A cable bracket stands on the back of a robot's base, and this piece joins the two while closing the upper half of the base's rear opening. Heights are from the mounting face, y from the centre line.

The base offers M4 threads at heights 187 and 308, y ±64, round an opening 108 mm wide that ends at 303. The base's back is 149 mm wide at its top and ends at 317; another panel begins below 179.

The bracket has M5 threads at heights 254 and 296, y ±26, and is screwed on from the side that faces the base. Between them a cable way 36 mm wide runs from 243 to 300. A conduit pulls on the bracket with about 50 N, 370 mm above these screws. Inside, a cable post is fixed at height 196, y −22.5. The bracket and this piece must be earthed. 300 a year.

Everything here lies in one plane, so it is a flat plate: laser cut, deburred and powder coated. It is 146 mm wide and runs from 179.25 to 316, which leaves a small gap to the panel below and keeps it under the deck's edge.

The pull makes 50 × 0.37 = 18.5 N·m. Over the 42 mm between the bracket's screws that is 440 N on a pair, easy for M5. The plate is the softer part, since it spans the 108 mm opening with a cable way cut in its middle. I therefore make it 4 mm thick mild steel, not thin cover sheet.

The cable way has 10 mm corners, so it can take an edge strip. The bracket's holes are 5.5 mm; its screws go in before the plate goes on the base. One 4 mm hole takes a pressed earth stud, and one 4.5 mm hole the cable post's screw. Powder coat insulates, so the stud is pressed in before coating, with its thread and a 10 mm seat round it on the inner face masked. The bracket's four screws get toothed washers under their heads, which cut through the coat and so earth the bracket too.

CAD program (build123d, mm):

```python
"""Bracket plate, drawn lying flat: x is the height above the mounting face, y is from the centre line, and z = 0 is the face on the base."""

from typing import NamedTuple
from build123d import *

CLEAR = {3: 3.4, 4: 4.5, 5: 5.5, 6: 6.6, 10: 11}  # ISO 273 medium


class Holes(NamedTuple):
    """Like holes, sunk into a face whose normal points out of the metal."""
    face: Plane
    points: list
    d: float
    depth: float
    tapped: bool = False
    through: bool = False

    def places(self, above=0.0):
        return [self.face.location * Pos(x, y, above) for x, y in self.points]


def both_sides(xs, y):
    return [(x, side * y) for x in xs for side in (1, -1)]


def back(x):
    """A face that looks to the rear; its points are (height, y)."""
    return Plane((x, 0, 0), (0, 0, 1), (-1, 0, 0))


BASE_BACK = -170
DECK_Z = 317
PANEL_T = 4
PANEL_WIDTH = 146
PANEL_SPLIT = 179
PANEL_SCREW_Y = 64
UPPER_PANEL_TAPS = Holes(back(BASE_BACK), both_sides((PANEL_SPLIT + 8, DECK_Z - 9), PANEL_SCREW_Y), 4, 9, True)
CLAMP_D = 25
CLAMP_REACH = 10
CLAMP_ASIDE = CLAMP_D / 2 + CLAMP_REACH
BASE_POST_AT = (196, -CLAMP_ASIDE)
BRACKET_FRONT = BASE_BACK - PANEL_T - 0.5
SEAT_PROUD = 0.5
FRONT_SEAT = Plane((BRACKET_FRONT + SEAT_PROUD, 0, 0), (0, 0, 1), (1, 0, 0))
CABLE_WAY = (243, 300, 36)  # from, to and width of the way from the base into the bracket
BRACKET_TAPS = Holes(FRONT_SEAT, both_sides((254, 296), 26), 5, 9, True)
EARTH_STUD_D = 4
BRACKET_EARTH_AT = (224, 36)


def strip(x0, x1, width, radius):
    """A round-cornered rectangle along x."""
    with BuildSketch() as sketch:
        with Locations(((x0 + x1) / 2, 0)):
            RectangleRounded(x1 - x0, width, radius)
    return sketch.face()


def pierce(points, d):
    """Round holes in the sketch being built."""
    with Locations(*points):
        Circle(d / 2, mode=Mode.SUBTRACT)


with BuildPart() as plate:
    with BuildSketch():
        add(strip(PANEL_SPLIT + 0.25, DECK_Z - 1, PANEL_WIDTH, 3))
        add(strip(*CABLE_WAY, 10), mode=Mode.SUBTRACT)
        pierce(UPPER_PANEL_TAPS.points + [BASE_POST_AT], CLEAR[4])
        pierce(BRACKET_TAPS.points, CLEAR[5])
        pierce([BRACKET_EARTH_AT], EARTH_STUD_D)
    extrude(amount=PANEL_T)

result = plate.part
```
